Fitters reach cable clips and a belt inside a robot's arm through three equal hand holes. Each hole needs a lid, so 900 lids are made a year.

- Datum: centre of the hole.
- Hole: 54 × 44 mm, corner radius 8 mm.
- Flat raised seat round it, 70.6 × 60.6 mm at the smallest of the three places.
- Blind M4 threads at ±30 mm along and ±25 mm across; button heads 7.6 mm in diameter.
- Gasket of 0.8 mm when squeezed.
- IP54, opened now and then for service, painted like the arm.
- Any lid must fit any of the holes, either way round.

One flat lid for all three places keeps it simple: a rectangle of 70 × 60 mm, symmetrical both ways, so it cannot be fitted wrongly. It just fills the smallest seat without overhanging.

The corner radius of 5 mm has the same centre as each screw hole. The 4.5 mm hole therefore has an even 2.75 mm of metal round the corner, and the 7.6 mm head stays on the lid.

Between hole and lid edge the gasket gets a band 8 mm wide. The longest distance between screws is 60 mm, and a 1.9 mm sheet is stiff enough for that.

Laser cutting from 5052 aluminium needs no tool and no bending. The bare metal under a paint scratch will not rust.

The model, in build123d:

```python
"""Hand cover."""

import math
from collections import namedtuple
from build123d import *

THIN = 1.9
SEAL_GAP = 0.8
Thread = namedtuple("Thread", "pitch drill clear head key sink")
THREADS = {3: Thread(0.5, 2.5, 3.4, 5.5, 2.5, 6.5), 4: Thread(0.7, 3.3, 4.5, 7, 3, 8), 5: Thread(0.8, 4.2, 5.5, 8.5, 4, 10),
           6: Thread(1, 5, 6.6, 10, 5, 11), 8: Thread(1.25, 6.8, 9, 13, 6, 15), 10: Thread(1.5, 8.5, 11, 16, 8, 18)}
Bolts = namedtuple("Bolts", "points m length grip button", defaults=[False])


def corners(u, v, x=0, y=0):
    return [(x + i * u, y + j * v) for i, j in ((1, 1), (-1, 1), (-1, -1), (1, -1))]


HAND_COVER = (70, 60)
HAND_BOLTS = Bolts(corners(30, 25), 4, 10, THIN + SEAL_GAP, True)


def top(z, x=0):
    return Plane((x, 0, z), x_dir=(1, 0, 0), z_dir=(0, 0, 1))


def outline(points):
    """A face through these corners; a third number rounds a corner."""
    face = Face(Wire.make_polygon([Vector(*p[:2]) for p in points]))
    for p in points:
        if len(p) > 2 and p[2]:
            face = face.fillet_2d(p[2], [min(face.vertices(), key=lambda v: math.dist((v.X, v.Y), p[:2]))])
    return face if face.normal_at().Z > 0 else -face


def oblong(w, h, r=0, x=0, y=0):
    return outline([(*p, r) for p in corners(w / 2, h / 2, x, y)])


def spun(profile):
    return Solid.revolve(Plane.XZ * outline(profile), 360, Axis.Z)


def turn(profile, plane=Plane.XY, mode=Mode.ADD, at=((0, 0),)):
    """Revolves a profile of (radius, height) about the plane's z, at each point."""
    solid = spun(profile)
    add([plane * Pos(*p) * solid for p in at], mode=mode)


def bore(plane, d, depth, lead=0, at=((0, 0),), above=0):
    mouth = [(d / 2, -lead), (d / 2 + lead, 0)] if lead else []
    turn([(0, -depth), (d / 2, -depth), *mouth, *([(d / 2 + lead, above)] if above or not lead else []), (0, above)], plane, Mode.SUBTRACT, at)


def cleared(plane, bolts, sink=0):
    """Clearance holes in the piece that lies on this face, with counterbores that reach sink above the heads' seats."""
    thread = THREADS[bolts.m]
    bore(plane.offset(bolts.grip), thread.clear, bolts.grip, at=bolts.points)
    if sink:
        bore(plane.offset(bolts.grip + sink), thread.sink, sink, at=bolts.points)


def prism(face, plane, height, mode=Mode.ADD):
    extrude(plane * face, amount=abs(height), dir=plane.z_dir * math.copysign(1, height), mode=mode)


with BuildPart() as cover:
    prism(oblong(*HAND_COVER, 5), top(0), THIN)
    cleared(top(-SEAL_GAP), HAND_BOLTS)

result = cover.part
```
